This part holds a pump's motor and magnet cores inside its bell-shaped rotor and carries their heat to the base. Heights are from its underside.

- Below: a carrier with a 61.96 mm spigot, up to 9.
- Base: a deck from 9 to 19 with a 70 mm bore, entered from below; four M4 threads on an 86 mm circle, the first at 22.5 degrees. Cavity beneath: 100 mm.
- Stack from 10 to 109: three steel cores ground to 62.09 mm, with looser rings between. A 3 mm key rod, 27.5 mm off-centre at 157.5 degrees, ends at 112.
- Upper backup bearing: 37 mm outside, 7 mm wide, top at 127. A 50 mm retainer clamps it with four M2.5 screws on a 43 mm circle, the first at 0 degrees.
- Rotor bell: 74 mm inside, narrowing from 111 to 54 mm at 121.
- Cores tight at 120 °C; 1,200 a year.

Heat has to reach the base, so the column is 6061-T6, turned in one piece with its foot.

The 62 mm bore grips the cores by 0.09 mm. At 120 °C aluminium outgrows steel by about 0.07 mm, which leaves a light grip. For assembly I heat the column to 150 °C. The bore grows 0.19 mm and drops over the stack.

The cores may swell the outside, and everything above the foot must pass up through the 70 mm deck bore. So only a 4 mm band above the foot is a close 69.96 mm. The rest is relieved to 69.5 mm.

The top cones in at 45 degrees to a 50 mm nose, to clear the bell. The bearing seat is 6.97 mm deep, so the bearing stands 0.03 mm proud and the retainer really clamps it. A 3.1 mm hole in the roof takes the key rod. The foot is 96 mm wide and 9 mm thick.

CAD program (CadQuery, mm):

```python
"""Column."""

from math import radians, tan
import cadquery as cq

FIT = 0.04
PITCH = {2: 0.4, 2.5: 0.45, 3: 0.5, 4: 0.7, 5: 0.8, 6: 1, 8: 1.25, 12: 1.75, 20: 1}
CLEAR = {2: 2.4, 2.5: 2.9, 3: 3.4, 4: 4.5, 5: 5.5, 6: 6.6, 8: 9, 12: 13}
TAP = {2: 5, 2.5: 6, 3: 8, 4: 11, 5: 10, 6: 12, 8: 18}  # depth of blind threads
COVER_T = 10
CAVITY_H = 46
COLUMN_D, COLUMN_BORE, COLUMN_H, FOOT_D, COLUMN_FOOT, COLUMN_BOLTS = 70, 62, 127, 96, 9, (86, 4, 22.5)
COLUMN_PILOT, COLUMN_RELIEF = 4, 0.5  # it is relieved where the cores swell it
NOSE_D = 50
NOSE_H = 8
RETAINER_BORE = 33
RETAINER_BOLTS = (43, 4, 0)
RADIAL = (8, 7.5, 25.1, 44)
LOWER_RADIAL, UPPER_RADIAL, MOTOR = (*RADIAL, 16), (*RADIAL, 24), (6, 7, 26, 40, 18)
SENSOR_H = 4
SHORT_GAP = 5
LONG_GAP = 11.5
KEY_HOLE = 3.1
KEY_AT = (55, 1, 157.5)
KEY_SEAT = 3
COLUMN_Z = COVER_T + CAVITY_H - COLUMN_FOOT
CARRIER_SPIGOT = 9
CARRIER_GAP = 1
LAYERS = [SENSOR_H, SHORT_GAP, LOWER_RADIAL[-1], LONG_GAP, MOTOR[-1], LONG_GAP, UPPER_RADIAL[-1], SHORT_GAP, SENSOR_H]
LAYER_Z = [COLUMN_Z + CARRIER_SPIGOT + CARRIER_GAP + sum(LAYERS[:k]) for k in range(len(LAYERS) + 1)]
TOP_BEARING = (25, 37, 7)
NIP = 0.03  # the seats are so much shallower than the outer rings, which are clamped


def section(*corners):
    """Half section to revolve, from corners (diameter, z)."""
    return cq.Workplane("XZ").polyline([(d / 2, z) for d, z in corners]).close()


def circle_of(bolts, z=0):
    d, count, start = bolts
    return cq.Workplane("XY", origin=(0, 0, z)).polarArray(d / 2, start, 360, count)


def drilled(d, depth):
    """Blind hole that ends in the drill's point."""
    point = d / 2 / tan(radians(70))
    return section((0, 0), (d, 0), (d, -depth), (0, -depth - point)).revolve(360, (0, 0, 0), (0, 1, 0))


def tap_drill(d, pitch):
    return round(d - pitch + 0.01, 1)


roof, seat, neck = LAYER_Z[-1] - COLUMN_Z, COLUMN_H - TOP_BEARING[2] + NIP, COLUMN_H - NOSE_H
pilot, d, step = COLUMN_D - FIT, COLUMN_D - COLUMN_RELIEF, COLUMN_FOOT + COLUMN_PILOT
column = section(
    (COLUMN_BORE, 0.5), (COLUMN_BORE + 1, 0), (FOOT_D, 0), (FOOT_D, COLUMN_FOOT), (pilot, COLUMN_FOOT), (pilot, step), (d, step + 1),
    (d, neck - (d - NOSE_D) / 2), (NOSE_D, neck), (NOSE_D, COLUMN_H), (TOP_BEARING[1], COLUMN_H),
    (TOP_BEARING[1], seat), (RETAINER_BORE, seat), (RETAINER_BORE, roof), (COLUMN_BORE, roof),
).revolve(360, (0, 0, 0), (0, 1, 0))

# Blind threads, drilled three pitches deeper.
retainer_drill = drilled(tap_drill(2.5, PITCH[2.5]), TAP[2.5] + 3 * PITCH[2.5]).val()
column = column.cut(circle_of(RETAINER_BOLTS, COLUMN_H).eachpoint(lambda loc: retainer_drill.moved(loc), True))
column = column.cut(circle_of(RETAINER_BOLTS, COLUMN_H).circle(2.5 / 2).extrude(-TAP[2.5]))

key_hole = (
    drilled(KEY_HOLE, KEY_SEAT)
    .rotate((0, 0, 0), (1, 0, 0), 180)
    .translate((KEY_AT[0] / 2, 0, roof))
    .rotate((0, 0, 0), (0, 0, 1), KEY_AT[2])
)
column = column.cut(key_hole)
column = column.cut(circle_of(COLUMN_BOLTS).circle(CLEAR[4] / 2).extrude(COLUMN_FOOT))

result = column
```
